- Carries a battery's current, up to 3 A, from a removable pack to a circuit board below it.
- Soldered flat on the board. Measured from the outer end of the solder joint, a window in the floor between board and pack opens from 4 to 14 mm, and is 6 mm wide.
- A rib of the housing comes down on the joint between 0.5 and 1.9 mm.
- The pack's flat contact pad lies 10.4 mm above the board. The pack comes straight down on it and may rise about 0.5 mm in its latches; contact must hold then too.
- Many pack changes by students, indoors.
- Two per robot, 100,000 a year.

A leaf bent from strip does the whole job, and a progressive die makes it in one pass. Phosphor bronze springs, conducts and solders; 3 µm of nickel protects it.

The strip is 4 mm wide and 0.25 mm thick, 1 mm² for 3 A. A 4 mm foot is soldered down, with the housing's rib over it. The leg then rises at 62 degrees through the window, and a flat head of 2.5 mm lies on the pad. Both bends have 0.8 mm inner radius, over three times the thickness.

That is the fitted shape. The die bends the heel 7.5 degrees further, so the free head stands about 0.85 mm higher. The leaf gives some 0.29 mm per newton, hence about 2.9 N, and roughly 1 N when the pack has risen by 0.5 mm.

Stress at the heel is 2.9 N x 6.5 mm / 0.042 mm³ = 450 MPa, so the strip must be spring-hard. Its life is to be tested.

CAD program (FreeCAD, mm):

```python
"""Battery contact. A cranked leaf: its foot is soldered on z = 0, its head presses on the pack's pad."""

import math
import FreeCAD as App
import Part
from FreeCAD import Vector

MAIN_BOARD_T = 1.6
MAIN_BOARD_Z = 18
PACK_BOARD_Z = 30
CONTACT_T, CONTACT_W, CONTACT_FOOT, CONTACT_HEAD, CONTACT_BEND, CONTACT_R = 0.25, 4, 4, 2.5, 62, 0.8
MAIN_BOARD_TOP = MAIN_BOARD_Z + MAIN_BOARD_T
CONTACT_RISE = PACK_BOARD_Z - MAIN_BOARD_TOP - CONTACT_T
CONTACT_LEG = (CONTACT_RISE - 2 * (CONTACT_R + CONTACT_T / 2) * (1 - math.cos(math.radians(CONTACT_BEND)))) / math.sin(math.radians(CONTACT_BEND))


def normal(angle):
    """Unit vector square to a leaf that climbs at the angle, on its upper side."""
    a = math.radians(angle)
    return Vector(-math.sin(a), 0, math.cos(a))


bend = math.radians(CONTACT_BEND)
along_leg = Vector(math.cos(bend), 0, math.sin(bend))

edges = []
starts = []
sides = []
for z, first, second in ((0, CONTACT_R + CONTACT_T, CONTACT_R), (CONTACT_T, CONTACT_R, CONTACT_R + CONTACT_T)):
    start = Vector(0, -CONTACT_W / 2, z)
    foot = start + Vector(CONTACT_FOOT, 0, 0)
    heel_centre = foot + Vector(0, 0, first)
    heel_mid = heel_centre - normal(CONTACT_BEND / 2) * first
    heel = heel_centre - normal(CONTACT_BEND) * first
    leg = heel + along_leg * CONTACT_LEG
    knee_centre = leg - normal(CONTACT_BEND) * second
    knee_mid = knee_centre + normal(CONTACT_BEND / 2) * second
    knee = knee_centre + Vector(0, 0, second)
    head = knee + Vector(CONTACT_HEAD, 0, 0)
    edges += [
        Part.LineSegment(start, foot).toShape(),
        Part.Arc(foot, heel_mid, heel).toShape(),
        Part.LineSegment(heel, leg).toShape(),
        Part.Arc(leg, knee_mid, knee).toShape(),
        Part.LineSegment(knee, head).toShape(),
    ]
    starts.append(start)
    sides.append(head)
edges.append(Part.LineSegment(*starts).toShape())
edges.append(Part.LineSegment(*sides).toShape())

profile = Part.Face(Part.Wire(Part.sortEdges(edges)[0]))
contact = profile.extrude(Vector(0, CONTACT_W, 0))

result = contact
Part.show(result)
```
